A robotic mower charges by backing onto a station's tongue. This contact presses on one of the tongue's two contact faces.

- Datum: the centre of the screw hole, on the top face of a plastic holder; x points to the mower's tail.
- A 2.9 mm tapping screw with a 5.5 mm head clamps the contact, with a solder tag on top of it.
- The tongue arrives from +x and slides with its underside 3.5 mm above the face. Touch it 35 to 45 mm from the hole, with at least 2 N.
- The holder is 2.5 mm thick and ends at x = 53. Its top slopes down from x = 49.4, to 1.7 mm below the face at the end. From x = 38 it has an opening 12.4 mm wide, with free space below.
- Nothing may catch under the free end.
- 21 V and 1 A; damp air and grass; several dockings a day.
- 120,000 a year.

The contact has to be spring and conductor in one, so it is phosphor bronze, 0.5 mm thick and 10 mm wide. At 120,000 a year a progressive die pierces, cuts and bends it. Nickel plating protects it from the damp.

From the flat foot the arm rises at 11° for 34 mm. Its crest stands 7.1 mm above the holder, 39 mm from the hole, so the tongue bends it down by 3.6 mm. With a free length of 34 mm the stiffness is 0.85 N/mm, which gives 3 N. The stress at the root is 104 Nmm / 0.42 mm³ = 250 MPa, which spring-hard bronze carries.

After the crest the strip turns down by 55° and runs on for 13 mm. This slope leads the tongue on. The end reaches through the opening: its lower edge lies 3 mm below the holder's face, which is 0.5 mm below the holder's underside. The holder slopes away there, but the lower edge is still 2.7 mm under the slope and the upper edge 2.2 mm. A turn of 45° is not enough: beside the end the holder's top is then already 0.8 mm down, so the lower edge lies only 0.2 mm under it and the upper edge stands 0.3 mm above it. One degree too much in the first bend lifts the end by 0.8 mm, and then grass or a low tongue can hook under it. With 55° the same error leaves the upper edge 1.4 mm under the slope.

The part in OpenSCAD (millimetres):

```openscad
// Charging strip. The origin is under its screw hole.

$fn = 96;

HOLE_D = 3.2;
STRIP_W = 10;
STRIP_THICK = 0.5;
STRIP_LEGS = [5, 34, 13];
STRIP_BENDS = [11, -55];  // the second takes the free end well under the holder's slope
STRIP_R = 2;
BEND_STEPS = 16;

t = STRIP_THICK;
r = STRIP_R;

function along(a) = [cos(a), sin(a)];
function left(a) = [-sin(a), cos(a)];

// The centre line is a list of [point, heading].
function bend(p, a, turn) = [
    for (i = [0 : BEND_STEPS])
        let (b = a + turn * i / BEND_STEPS)
            [p + sign(turn) * (r + t / 2) * (left(a) - left(b)), b]
];
function leg_end(s, length) = s[0] + length * along(s[1]);

module trace(path, width) {
    polygon(concat(
        [for (s = path) s[0] - width / 2 * left(s[1])],
        [for (i = [len(path) - 1 : -1 : 0]) path[i][0] + width / 2 * left(path[i][1])]
    ));
}

module strip() {
    bend1 = bend([STRIP_LEGS[0], t / 2], 0, STRIP_BENDS[0]);
    last1 = bend1[BEND_STEPS];
    bend2 = bend(leg_end(last1, STRIP_LEGS[1]), last1[1], STRIP_BENDS[1]);
    last2 = bend2[BEND_STEPS];
    path = concat(
        [[[-6, t / 2], 0]],
        bend1,
        bend2,
        [[leg_end(last2, STRIP_LEGS[2]), last2[1]]]
    );

    difference() {
        rotate([90, 0, 0])
            linear_extrude(height = STRIP_W, center = true)
                trace(path, t);
        cylinder(d = HOLE_D, h = 4 * t, center = true);
    }
}

strip();
```
